A plug's round ground pin, 4.75 mm in diameter, must meet earth at least 2 mm before the plug's live blades connect, and leave it last. The pin comes down to 2.4 mm above the plastic seat on which this contact stands, 3.1 mm lower than the blades; their contacts grip 12.75 mm above the seat. Measured from the pin's middle, an insulating wall stands 4.2 mm away on the +x side. A 2 mm earth bus runs along x, 5.5 mm below the seat, with live wires 6.35 mm to either side that need 2 mm of air. A 14 AWG lead joins the bus here. The outlet's other contacts already hold the plug with 23 N, and the total may not pass 67 N. Use is indoors; 240,000 a year.

Earth has to come first, so I make the leaves tall: they grip 14.3 mm above the seat, 1.5 mm higher than the live contacts. With the pin's extra 3.1 mm that gives 4.6 mm between throats, and more than 3 mm once the pin's round tip is allowed for.

The strip is 0.8 mm phosphor bronze, stamped, formed on a multi-slide and tinned for soldering. The leaves are only 4 mm wide, enough for a round pin. They lean by 6.5 degrees to a throat of 3.55 mm, so the pin opens each by 0.6 mm. At an estimated 8 N a leaf and a friction of 0.3 they add 5 N to the plug's hold.

The spine ends 3.7 mm from the middle, short of the wall. At its other end a 3 mm strap turns down and widens to a 5 mm tail, 2.85 mm clear of the live wires. Two 2.3 mm eyes take the bus and the lead.

The part in CadQuery (millimetres):

```python
"""Ground contact."""

import math

import cadquery as cq

RELIEF, CORNER_R = 0.5, 0.5  # a wall widens this far past its bend
STRIP, STRIP_R, SPINE = 0.8, 1.6, 3
FLARE_L, FLARE = 1.4, 35
TAIL_W, TAIL_L, TAIL_R, STRAP_FLAT = 5, 12, 2.4, 0.2
GROUND_CONTACT = {"leaf": 4, "length": 11.5, "lean": 6.5, "neck": 2.2, "tongue": 3.7, "strap": SPINE}  # throat 3.55, 8 N a leaf on a 4.75 pin, and stands foremost
EYE, BUS_EYE, LEAD_EYE = 2.3, 5.5, 9.5  # closed eyes in each tail hold the bus and a 14 AWG lead before they are soldered


def polar(start, distance, angle):
    """The point at a distance and an angle in degrees from a start point."""
    a = math.radians(angle)
    return (start[0] + distance * math.cos(a), start[1] + distance * math.sin(a))


def leaf_profile(length, lean):
    """The section of a contact's leaf, from the spine over the throat to the flared tip."""
    inner_r, outer_r = STRIP_R, STRIP_R + STRIP
    root = (SPINE / 2, outer_r)
    throat = polar(polar(root, inner_r + outer_r, lean), length, 90 + lean)
    throat_mid, throat_end = 180 + (lean - FLARE) / 2, 180 - FLARE
    outer_end = polar(throat, inner_r, throat_end)
    inner_end = polar(throat, outer_r, throat_end)
    return (
        cq.Workplane("YZ")
        .moveTo(SPINE / 2, 0)
        .threePointArc(polar(root, outer_r, (lean - 90) / 2), polar(root, outer_r, lean))
        .lineTo(*polar(throat, inner_r, 180 + lean))
        .threePointArc(polar(throat, inner_r, throat_mid), outer_end)
        .lineTo(*polar(outer_end, FLARE_L, 90 - FLARE))
        .lineTo(*polar(inner_end, FLARE_L, 90 - FLARE))
        .lineTo(*inner_end)
        .threePointArc(polar(throat, outer_r, throat_mid), polar(throat, outer_r, 180 + lean))
        .lineTo(*polar(root, inner_r, lean))
        .threePointArc(polar(root, inner_r, (lean - 90) / 2), (SPINE / 2, STRIP))
        .close()
    )


def make_contact(leaf, length, lean, neck, tongue, strap):
    """Two leaves rise from a spine on z = 0; at its -x end a strap turns down into a tail with two eyes."""
    spine = cq.Workplane("XY", origin=(-neck, 0, 0)).box(
        neck + tongue, SPINE, STRIP, centered=(False, True, False)
    )
    leaves = leaf_profile(length, lean).extrude(leaf / 2, both=True).mirror("XZ", union=True)

    tail_x = -neck - TAIL_R - STRIP
    bend = (
        cq.Workplane("XZ")
        .moveTo(-neck + STRAP_FLAT, STRIP)
        .lineTo(-neck, STRIP)
        .tangentArcPoint((tail_x, -TAIL_R), relative=False)
        .lineTo(tail_x, -TAIL_R - RELIEF)
        .lineTo(tail_x + STRIP, -TAIL_R - RELIEF)
        .lineTo(tail_x + STRIP, -TAIL_R)
        .tangentArcPoint((-neck, 0), relative=False)
        .lineTo(-neck + STRAP_FLAT, 0)
        .close()
        .extrude(strap / 2, both=True)
    )
    tail = (
        cq.Workplane("XY", origin=(tail_x, 0, -TAIL_L))
        .box(STRIP, TAIL_W, TAIL_L - TAIL_R - RELIEF, centered=(False, True, False))
        .edges("|X and <Z")
        .fillet(CORNER_R)
    )
    eyes = (
        cq.Workplane("YZ", origin=(tail_x, 0, 0))
        .pushPoints([(0, -BUS_EYE), (0, -LEAD_EYE)])
        .circle(EYE / 2)
        .extrude(STRIP)
    )
    return spine.union(leaves).union(bend).union(tail).cut(eyes)


result = make_contact(**GROUND_CONTACT)
```
